The wing halves of a small test aircraft slide onto a carbon rod, 10 mm outside and 8 mm inside, and a cross bolt keeps each half on. We don't want to drill the rod itself, so each end gets a plug; four a year.

Datum is the rod's cut end. The M4 bolt crosses the axis 8 mm beyond it. All this happens inside a socket with a 10.2 mm bore, which ends 23.5 mm beyond the datum. The rod, plugs fitted, is also pushed through 10.2 mm holes in two metal plates, and the wing half is slid on blind.

Loads: 40 N along the rod at the bolt in a hard landing, and up to 90 N across the plug's outer end, in line with the bolt, when the wing lifts.

The plug is a shank glued into the rod and a head that takes the bolt, turned in one piece from 6061-T6.

The shank is 7.8 mm in the 8 mm bore, which leaves 0.1 mm all round for glue, and 20 mm long. That gives about 490 mm² of bond, so 40 N is only 0.08 MPa. The head is 9.9 mm: under the rod's own diameter, so it follows wherever the rod goes.

It reaches 22 mm beyond the rod, 1.5 mm short of the socket's end. The last 4 mm taper to 6 mm, so the plug finds plates and socket unseen. The cross hole is 4.5 mm, 8 mm from the shoulder. There, 90 N x 14 mm on what remains, about 144 mm⁴, gives 39 MPa. At the root of the shank, 90 N x 22 mm / 47 mm³ gives 42 MPa. Both are far below the alloy's yield. The bolt never touches the rod.

CAD program (CadQuery, mm):

```python
"""Rod plug. On each end of the front rod; the wing bolt passes through its head, so that nothing bears on the carbon."""

import cadquery as cq

CLEAR = {3: 3.4, 4: 4.5, 5: 5.5, 6: 6.6}  # ISO 273 medium clearance holes
ROOT_X = 125.5
ROD_L = 560
SOCKET_D = 12
COLLAR_BREAK = 0.5
ROD_PLUG_D, ROD_PLUG_SHANK, ROD_PLUG_HEAD, ROD_PLUG_L = 7.8, 20, 9.9, 22
NOSE_D = 6
NOSE_L = 4
WING_BOLT_X = 162.5

ROD_END = ROD_L / 2 - ROOT_X


def bolt_hole(z):
    """Across a rod or socket that lies along z, for the wing bolt."""
    return cq.Workplane("XZ").center(0, z).circle(CLEAR[4] / 2).extrude(SOCKET_D / 2, both=True)


ROD_PLUG_HOLE = bolt_hole(WING_BOLT_X - ROD_END)
length = ROD_PLUG_L

end = (
    cq.Workplane("XZ")
    .polyline([(0, -ROD_PLUG_SHANK), (ROD_PLUG_D / 2, -ROD_PLUG_SHANK), (ROD_PLUG_D / 2, 0), (ROD_PLUG_HEAD / 2, 0),
               (ROD_PLUG_HEAD / 2, length - NOSE_L), (NOSE_D / 2, length), (0, length)])
    .close()
    .revolve(360, (0, 0), (0, 1))
    .faces("<Z").edges().chamfer(COLLAR_BREAK)
    .cut(ROD_PLUG_HOLE)
)

result = end
```
